A bearing cap on a turbine set has a hatch on top, and this piece closes it. It also carries the oil scraper that hangs in the hatch, and the eye by which the cap is lifted.

From the hatch's middle, with x along the shaft:

- Hatch 118 × 66 mm in a flat seat of 130 × 114 mm, with M8 threads at x ±53, y ±45.
- A rubber gasket, with 1 mm steel rings round the screws so that the height stays fixed.
- Scraper: M6 threads at x −46 and −28, y 0, below a shim.
- Lifting eye: M12, at the middle. The cap weighs about 70 kg.

The scraper clears a spinning disc by 0.3 mm, so this piece must lie flat and stiff. Warm oil splashes below. People handle the top. One per set, 30 a year.

The scraper's small clearance hangs on this lid, so it is a flat 10 mm plate and not a folded sheet. It is laser-cut from S235, then drilled and countersunk. Left as the laser cuts it, its outline would be sharp at top and bottom, where hands take hold of it and can be cut. So both edges are broken by 0.5 mm all round.

Lifting 70 kg by the middle bends it by roughly 700 N × 106 mm / 4 = 19 N m. Across the section through the eye's hole that is about 10 MPa. The thickness also gives the M12 eye 10 mm of thread, and leaves more than 5 mm of metal under the M8 countersinks.

At 136 × 120 mm it overlaps its seat by 3 mm all round, with 8 mm corners. Four countersunk holes take the M8 screws and two more the scraper's M6 screws, so that no heads stand up where hands work. The scraper's screws go in from above, which lets lid, shim and scraper be put together first and lowered in as one unit.

CAD program (build123d, mm):

```python
"""Thrust lid."""

from build123d import *

THRUST_X = 570
THRUST = dict(x=THRUST_X, half=142, wide=175, cap=174, crown=188, foot=123, bolt=92, seat=58, shell=26, lid=-42, lid_half=68, top=204, clip=110, oil=-106)
OIL_TUBE_Z = -88
LID_W, LID_T = 120, 10
EDGE_BREAK = 0.5  # on cut edges that a hand meets
CLEAR = {3: 3.4, 4: 4.5, 5: 5.5, 6: 6.6, 8: 9, 10: 11, 12: 13.5, 16: 17.5, 20: 22, 24: 26, 30: 33}
DOWN = (Align.CENTER, Align.CENTER, Align.MAX)
CUT = Mode.SUBTRACT
SIDES = (-1, 1)


def grid(dx, dy, z=0):
    return [Pos(i * dx / 2, j * dy / 2, z) for i in SIDES for j in SIDES]


def raised(places, by):
    return [place * Pos(0, 0, by) for place in places]


def rectangle(x0, x1, y0, y1, r=0):
    return [(x0, y0, r), (x1, y0, r), (x1, y1, r), (x0, y1, r)]


def centred(w, h, r=0):
    return rectangle(-w / 2, w / 2, -h / 2, h / 2, r)


def outline(corners):
    """A sketch through corners (x, y) or (x, y, radius)."""
    with BuildSketch(mode=Mode.PRIVATE) as sketch:
        Polygon(*(corner[:2] for corner in corners), align=None)
        for x, y, r in (corner for corner in corners if corner[2:] and corner[2]):
            fillet(sketch.vertices().sort_by_distance((x, y, 0))[0], r)
    return sketch.sketch


def prism(shape, z0, z1, at=(Pos(),), mode=Mode.ADD):
    sketch = outline(shape) if isinstance(shape, list) else shape
    solid = extrude(Pos(0, 0, z0) * sketch, z1 - z0, dir=(0, 0, 1), mode=Mode.PRIVATE)
    with Locations(*at):
        add(solid, mode=mode)


def drill(d, depth, at):
    with Locations(*at):
        Cylinder(d / 2, depth, align=DOWN, mode=CUT)


def countersink(d, at):
    with Locations(*at):
        CounterSinkHole(CLEAR[d] / 2, 1.12 * d, counter_sink_angle=90)  # ISO 10642


def lid_screws(size):
    return grid(2 * size["lid_half"] - 30, LID_W - 30)


SCRAPER_SCREWS = [Pos(z - THRUST["lid"], 0) for z in (OIL_TUBE_Z, OIL_TUBE_Z + 18)]
size = THRUST

with BuildPart() as lid:
    prism(centred(2 * size["lid_half"], LID_W, 8), 0, LID_T)
    levels = lid.edges().group_by(Axis.Z)
    chamfer([*levels[0], *levels[-1]], EDGE_BREAK)  # the outline, at bottom and top
    countersink(8, raised(lid_screws(size), LID_T))
    if size is THRUST:
        drill(12, LID_T, [Pos(0, 0, LID_T)])
        countersink(6, raised(SCRAPER_SCREWS, LID_T))

result = lid.part
```
